- On a pallet stacker, this wall joins the fork carriage to the two upright cheeks that run in the mast.
- Heights are from the forks' top face, widths from the centreline.
- Two cheeks, 15.9 mm thick, are welded to its rear and to the top plate's rear edge at ±222 mm, from 0 to 286 mm high.
- The forks are 180 mm wide with 16.35 mm outside bends, centred at ±250 mm, and pass beneath. Side plates stand at ±333.6 mm, a top plate at 279.6 mm.
- The 13.7 kN payload acts 712 mm ahead of its rear face.
- A sensor hub sits on the rear, on two M5 screws at ±65 mm, 105 mm high.
- A camera on the wall in front, at 225 mm, must be reached from the rear by hand, and its cables led out.
- Yearly need: 200.

The payload's moment at this wall is 13.7 kN × 712 mm = 9.8 kN m, half to each cheek. Over a cheek's 286 mm height and 15.9 mm thickness, that pulls on the wall with up to 23 MPa.

This pull is square to the plate, so I make it 12.7 mm thick, in S355. The cheeks stand within the width of the forks, so the load crosses only a short stretch of wall.

The middle therefore carries little. I open it with a window 280 × 116 mm, with 25 mm corners, from 135 to 251 mm high. A hand reaches the camera through it, and 74 mm of plate remains beside each cheek.

The hub's two M5 threads lie below the window. The lower edge follows the forks' bends for an even weld gap and drops 65 mm between them. Laser cutting gives the outline and the window in one flat blank. The hub's 4.2 mm core holes are only a third of the plate's thickness, so they are drilled, then tapped.

The part in CadQuery (millimetres):

```python
"""Carriage back. x runs forward, and the wall's rear face lies at x = -112."""

import cadquery as cq

T_FORK = 6.35
T_PLATE = 12.7
SIDES = (-1, 1)  # near, far
LEG_Y = 250
FORK_W = 180
FORK_H = 65
FORK_BEND = 10
FORK_R = FORK_BEND + T_FORK
BOX_BACK, BOX_HALF, BOX_H = -112, LEG_Y + FORK_W / 2, 286
HUB_Z = 105


def box_wall(x0, x1):
    """A wall between the carriage's sides; it follows both forks round their bends."""
    plane = cq.Workplane("YZ", origin=(x0, 0, 0))
    bottom, top = -FORK_H, BOX_H - T_FORK
    forks = (
        plane.pushPoints([(s * LEG_Y, -FORK_H) for s in SIDES])
        .rect(FORK_W, 2 * FORK_H)
        .extrude(x1 - x0)
        .edges("|X")
        .fillet(FORK_R)
    )
    return (
        plane.moveTo(0, (bottom + top) / 2)
        .rect(2 * (BOX_HALF - T_FORK), top - bottom)
        .extrude(x1 - x0)
        .cut(forks)
    )


HUB_PITCH = 130

back = cq.Workplane("YZ", origin=(BOX_BACK, 0, 0))
window_bottom, window_top = HUB_Z + 30, BOX_H - 35

# reaches the sensors
window = (
    back.moveTo(0, (window_bottom + window_top) / 2)
    .rect(280, window_top - window_bottom)
    .extrude(T_PLATE)
    .edges("|X")
    .fillet(25)
)
hub_holes = (
    back.pushPoints([(s * HUB_PITCH / 2, HUB_Z) for s in SIDES])
    .circle(5 / 2)
    .extrude(T_PLATE)
)

wall = box_wall(BOX_BACK, BOX_BACK + T_PLATE).cut(window).cut(hub_holes)

result = wall
```
